This propeller lifts one corner of a small ball drone and turns anticlockwise, seen from above. It must give 2.2 N upward at full throttle on 20.8 mN m at most, and may run at up to 36,000 rpm.

It sits on a motor whose flat top is 10.6 mm across. Take that face as the datum. A plain stud 1.5 mm thick stands 4 mm up on the axis. Two M2 threads, 2.4 mm deep, lie 2.5 mm either side of the axis.

The next rotor's axis is 78.5 mm away and a cage surrounds them all, so stay within a 75 mm circle and 10 mm above the face.

The craft crashes often, in dry halls up to 35 °C, so the blades should bend before they snap. Quantity: 20,000 a year.

Thrust from a small circle calls for as much disc as the room allows, so the diameter is 71 mm, which leaves 7.5 mm to an equal neighbour. Three cambered blades have a pitch of 60 mm from radius 24 outward. Nearer the hub the twist is cut back to keep the slower blade there from stalling, and to fit the hub's height.

The torque allowed sets that pitch. To give 2.2 N at a standstill, the disc draws air through at about 15 m/s. At 36,000 rpm the blade at radius 27 moves at 102 m/s, so the air comes in at 8.5°. With a pitch of 102 mm the blade would stand at 31° there and meet it at about 22°, where so thin a blade stalls from roughly 12°. Once stalled, its torque would near thrust times pitch / 2π, which is 36 mN m against 20.8, so it would probably miss its thrust. At 60 mm it meets the air at 11° there, and nowhere at more than about 12°.

At that speed the three blades give some 2.4 N for each unit of lift coefficient, so 2.2 N takes about 0.9, which their camber reaches at some 6°. They meet the air more steeply, so 2.2 N comes at some 31,000 rpm already, at about 10° and a coefficient of 1.2. Moving the air takes 2.2 N x 15 m/s = 33 W, or 10 mN m at that speed, and drag of a tenth of the lift adds 2.2 N x 27 mm / 10 = 6 mN m. That makes about 16 mN m of the 20.8. Both grow with the square of the speed, so 36,000 rpm would give about 3 N but take near 22 mN m, just over what is allowed. These are estimates, so before the tool is cut, measure thrust and torque on a sample, and find the throttle that holds it to 20.8 mN m and 36,000 rpm. The clockwise propellers are asked to take the same pitch and twist, so that all corners lift alike.

Nylon takes knocks and suits injection moulding, with the tool parted along the blades' edges. The blades thin from 1.2 mm at radius 8 to 0.65 mm at the tip, which the melt still fills. One blade weighs about 0.21 g with its centre near radius 17.5, so at 36,000 rpm it pulls with about 52 N. Over some 8 mm² near the root that is under 7 MPa, before bending by thrust.

The hub is 6 mm high, so M2 x 8 screws reach 2 mm into the threads. Its 1.55 mm bore is blind, 4.5 mm deep, which leaves the top of the axis free for the gate. Two small pockets lie between the screw holes.

The part in CadQuery (millimetres):

```python
"""Propeller CCW."""

import math
import cadquery as cq

DRAFT = 1.5
M2_CLEAR = 2.2
LEAD_IN = 0.3
STUD_LENGTH = 4
PROP_D, PROP_PITCH, BLADES = 71, 60, 3  # a much coarser pitch stalls the blades at a standstill
HUB_D = 9.8
HUB_HEIGHT = 6
PROP_SCREW_SPAN = 5
HUB_BORE, HUB_BORE_DEPTH = 1.55, STUD_LENGTH + 0.5  # blind, so that the gate lies on the axis
HUB_POCKET_D, HUB_POCKET_Y, HUB_POCKET_DEPTH = 2, 2.8, 4.5
BLADE_LEVEL, BLADE_CAMBER, TRAILING_EDGE = 2.95, 0.045, 0.25  # the camber is a part of the chord
BLADE_ROWS = [(3.7, 5, 0, 3.2, 2.2), (5.5, 5.4, 0, 3.9, 1.5), (8, 6.4, 0, 4.6, 1.2), (12, 7.8, 0, 4.4, 1), (18, 8.6, -0.2, 3.7, 0.85), (24, 7.5, -0.5, 5.3, 0.75),
              (29, 6.3, -0.8, 5.3, 0.7), (33, 4.5, -1.2, 5.3, 0.65), (PROP_D / 2 - 0.1, 2.6, -1.5, 5.3, 0.65)]
BLADE_SECTION = [(0.02, 0.5), (0.07, 0.82), (0.16, 0.98), (0.3, 1), (0.5, 0.95), (0.7, 0.82), (0.87, 0.55), (1, 0)]


def blade_rise(row):
    """From trailing to leading edge: the screw's pitch, cut back near the hub against stall and to the hub's height."""
    radius, width, _, most, _ = row
    return min(width * PROP_PITCH / (2 * math.pi * radius), most)


def blade_point(row, hand, along, up=0):
    """A point over the blade's camber line; along runs from 0 at the nose to 1 at the trailing edge, and up is square to the chord."""
    radius, width, sweep = row[:3]
    rise = blade_rise(row)
    chord = math.hypot(width, rise)
    lift = (4 * BLADE_CAMBER * chord * along * (1 - along) + up) * chord / width
    return cq.Vector(radius, hand * (sweep + (0.5 - along) * width), BLADE_LEVEL + (0.5 - along) * rise + lift)


def blade_section(row, hand):
    thick = row[4]
    back, face = ([blade_point(row, hand, along, side * (thick * part + TRAILING_EDGE * along**2) / 2) for along, part in BLADE_SECTION] for side in (1, -1))
    points = [*back[::-1], blade_point(row, hand, 0), *face]
    steps = [math.sqrt(along) for along, _ in BLADE_SECTION]
    skin = cq.Edge.makeSpline(points, parameters=[*(-step for step in steps[::-1]), 0, *steps])
    return cq.Wire.assembleEdges([skin, cq.Edge.makeLine(face[-1], back[-1])])


hand = 1

slope = math.tan(math.radians(DRAFT / 2))
blade = cq.Workplane(obj=cq.Solid.makeLoft([blade_section(row, hand) for row in BLADE_ROWS]))

prop = (
    cq.Workplane("YZ")
    .polyline([(0, 0), (HUB_D / 2, 0), (HUB_D / 2 - HUB_HEIGHT * slope, HUB_HEIGHT), (0, HUB_HEIGHT)])
    .close()
    .revolve(360, (0, 0, 0), (0, 1, 0))
    .faces(">Z")
    .edges()
    .fillet(LEAD_IN)
)
for i in range(BLADES):
    prop = prop.union(blade.rotate((0, 0, 0), (0, 0, 1), i * 360 / BLADES))

bore = (
    cq.Workplane("YZ")
    .polyline([
        (0, 0),
        (HUB_BORE / 2 + LEAD_IN / 2, 0),
        (HUB_BORE / 2, LEAD_IN),
        (HUB_BORE / 2, HUB_BORE_DEPTH),
        (0, HUB_BORE_DEPTH),
    ])
    .close()
    .revolve(360, (0, 0, 0), (0, 1, 0))
)
screw_holes = (
    cq.Workplane("XY", origin=(0, 0, -1))
    .pushPoints([(-PROP_SCREW_SPAN / 2, 0), (PROP_SCREW_SPAN / 2, 0)])
    .circle(M2_CLEAR / 2)
    .extrude(HUB_HEIGHT + 2)
)
pockets = (
    cq.Workplane("XY")
    .pushPoints([(0, -HUB_POCKET_Y), (0, HUB_POCKET_Y)])
    .circle(HUB_POCKET_D / 2)
    .extrude(HUB_POCKET_DEPTH, taper=DRAFT)
)

result = prop.cut(bore).cut(screw_holes).cut(pockets)
```
